Lower plate of a two-blade folding propeller on a toy quadcopter. An upper plate closes it, and the blades swing between the two.

Heights are from the drive stem's shoulder, positions from the rotor axis.

- Drive stem: Ø3.6 with two flats 2.9 apart, rising from a Ø4.6 shoulder at height 0 to height 2.9. A screw from above, through the upper plate, holds the propeller on it.
- Upper plate: underside at 3.5. Its two Ø3.1 posts, at ±6.5, end at height 0.7 and take 1.4 x 3.5 screws from below.
- The upper plate also has a central block, 4.32 wide along the line of the posts and 6.6 across it, hanging down to height 2.9.
- Blade eyes: heights 1.4 to 3.4, with straight flanks 3.2 from the pivot.
- Blades must stop at 90° to either side of straight out.
- Arm's dome below: top at −2.6.
- Torque 5.5 mN m; each blade pulls outward with 14 N at full speed.

Four per craft, 800,000 a year.

The hub must drive, hold the posts' lower ends and stop the blades. One ABS injection moulding does all three.

The plate is 21 x 7.6 mm and 1.3 mm thick, with round ends. Its middle hole copies the stem's flats with 0.06 mm of play, so the flats carry the torque and the propeller still lifts off.

Each post sits in a Ø3.2 socket 0.6 mm deep. This supports the post at both ends against the blade's 14 N. The 0.7 mm of plate left below it is clamped by the screw.

Two ribs, 6.6 mm long and 1.07 mm thick, cross the plate and rise 2.2 mm to the upper plate. Their outer faces stand 3.23 mm from the pivots, 0.03 mm clear of the eyes. A blade that swings to 90° lays its straight flank along the rib. The upper plate's block fits between the ribs and backs their tops.

The part in FreeCAD (millimetres):

```python
"""Hub. The drive stem's shoulder, the brief's height 0, lies at z = 18.4; the posts stand along x."""

import math
import FreeCAD as App
import Part
from FreeCAD import Vector

SMALL_CLEAR = 1.6
HUB_L = 21.0
HUB_W = 7.6
HUB_LOW = 18.4
HUB_TOP = 19.7
CAP_LOW = 21.9
BLADE_PIVOT = 6.5
BLADE_POST = 3.1
BLADE_POST_END = 19.1
EYE_R = 3.2
DOG_D = 3.6
DOG_FLATS = 2.9
STOP_IN, STOP_OUT, STOP_Y = 2.2, BLADE_PIVOT - EYE_R - 0.03, 3.3    # the two ribs across the hub that stop the blades


def outline(length, width, z, radius=0):
    """A centred rectangle at height z, with rounded corners if a radius is given."""
    x, y = length / 2, width / 2
    if not radius:
        return Part.makePolygon([Vector(-x, -y, z), Vector(x, -y, z), Vector(x, y, z), Vector(-x, y, z), Vector(-x, -y, z)])
    cx, cy = x - radius, y - radius
    sides = [
        (Vector(-cx, -y, z), Vector(cx, -y, z)),
        (Vector(x, -cy, z), Vector(x, cy, z)),
        (Vector(cx, y, z), Vector(-cx, y, z)),
        (Vector(-x, cy, z), Vector(-x, -cy, z)),
    ]
    centres = [Vector(cx, -cy, z), Vector(cx, cy, z), Vector(-cx, cy, z), Vector(-cx, -cy, z)]
    edges = []
    for k, (start, end) in enumerate(sides):
        edges.append(Part.LineSegment(start, end).toShape())
        circle = Part.Circle(centres[k], Vector(0, 0, 1), radius)
        edges.append(Part.ArcOfCircle(circle, (k - 1) * math.pi / 2 + 2 * math.pi, k * math.pi / 2 + 2 * math.pi).toShape())
    return Part.Wire(edges)


def prism(length, width, z0, z1, draft, radius=0):
    """An outline drawn from z0 to z1; the draft narrows it on the way."""
    taper = abs(z1 - z0) * math.tan(math.radians(draft))
    start = outline(length, width, z0, radius)
    end = outline(length - 2 * taper, width - 2 * taper, z1, radius - taper if radius else 0)
    return Part.makeLoft([start, end], True, True)


def dog(z0, z1, play=0.0):
    """The drive stem with its two flats, widened by the play."""
    radius, height = (DOG_D + play) / 2, z1 - z0
    stem = Part.makeCone(radius, radius - height * math.tan(math.radians(0.5)), height, Vector(0, 0, z0))
    return stem.common(prism(DOG_FLATS + play, 6, z0, z1, 0.5))


hub = prism(HUB_L, HUB_W, HUB_TOP, HUB_LOW, 2, 3.4)

stop = Part.makeBox(STOP_OUT - STOP_IN, 2 * STOP_Y, CAP_LOW - HUB_TOP, Vector(STOP_IN, -STOP_Y, HUB_TOP))
hub = hub.multiFuse([stop, stop.mirror(Vector(0, 0, 0), Vector(1, 0, 0))]).removeSplitter()

hub = hub.cut(dog(HUB_LOW, HUB_TOP, 0.06))

for x in (-BLADE_PIVOT, BLADE_PIVOT):
    hub = hub.cut(Part.makeCylinder(SMALL_CLEAR / 2, 21 - 17, Vector(x, 0, 17)))
    hub = hub.cut(Part.makeCylinder((BLADE_POST + 0.1) / 2, 21 - BLADE_POST_END, Vector(x, 0, BLADE_POST_END)))

result = hub
Part.show(result)
```
